Insulate one slot of a motor's steel stack from the winding, which runs on 200 V from a drive and reaches about 125 °C. Seen along the axis, with radii from the motor's centre, the slot has a flat floor 9.0 mm wide at 23.8 mm and narrows on straight flanks to 5.1 mm at 16.4 mm. Tooth tips then close it to a 2 mm mouth at 15.7 mm. Its floor corners have a 0.6 mm radius. The stack is 28 mm long, with a 2.2 mm thick plastic insulator of the same slot shape on each end. A winding needle travels along the slot's middle and needs a lane 1.5 mm wide. There are twelve slots in a motor, so 120,000 pieces a year.

Copper room is scarce, so the insulation has to be thin: 0.19 mm polyester film faced with aramid paper, class F. A moulded lining would need several times that thickness on both flanks. At this number the film is cut on a steel-rule die and folded over a hot former.

The piece lies on floor and flanks, with 0.6 mm folds that follow the slot's corners. It is 32.4 mm long, so it stands 2.2 mm out of the stack at each end, through the insulators. From the turns to the iron that makes 2.2 + 0.19 = 2.4 mm of creepage.

At the mouth each side folds inward in a 1.8 mm lip that lies behind the tooth tip and reaches just past its edge. The two lips leave about 1.6 mm between them, so the needle passes without touching the film.

The part in build123d (millimetres):

```python
"""Slot liner. A folded film that lies on a slot's floor and flanks, with a lip that reaches past each tooth tip to the needle's lane."""

from math import atan2, cos, degrees, radians, sin, tan
from build123d import *

TEETH, SHEETS, SHEET_T = 12, 56, 0.5
STACK_L = SHEETS * SHEET_T  # +-0.25: the die's count is set to the gauge of each coil of strip
TOOTH_W, SLOT_MOUTH, SLOT_LIP, SLOT_NECK, SLOT_FLOOR, SLOT_R = 3.6, 2, 15.7, 16.4, 23.8, 0.6
LINER_T, LINER_OUT, LINER_LIP = 0.19, 2.2, 1.8  # 2.4 of creepage from the turns to the iron, at the stack's ends and at the tooth tips


def polar(r, angle):
    return r * cos(radians(angle)), r * sin(radians(angle))


def slope(angle):
    return tan(radians(angle))


HALF_PITCH = 180 / TEETH


def flank(x, inset=0.0):
    """Half the width of a slot that lies along X."""
    return x * slope(HALF_PITCH) - (TOOTH_W / 2 + inset) / cos(radians(HALF_PITCH))


def mirrored(points):
    return [*points, *((p[0], -p[1], *p[2:]) for p in points[::-1])]


LIP_ANGLE = degrees(atan2(flank(SLOT_NECK) - SLOT_MOUTH / 2, SLOT_NECK - SLOT_LIP))

lip = polar(LINER_LIP, LIP_ANGLE)
with BuildPart() as liner:
    with BuildSketch():
        with BuildLine():
            FilletPolyline(mirrored([(SLOT_NECK - lip[0], lip[1] - flank(SLOT_NECK)), (SLOT_NECK, -flank(SLOT_NECK)), (SLOT_FLOOR, -flank(SLOT_FLOOR))]), radius=SLOT_R)
            offset(amount=LINER_T, side=Side.LEFT)
        make_face()
    extrude(amount=STACK_L + 2 * LINER_OUT, dir=(0, 0, 1))

result = liner.part
```
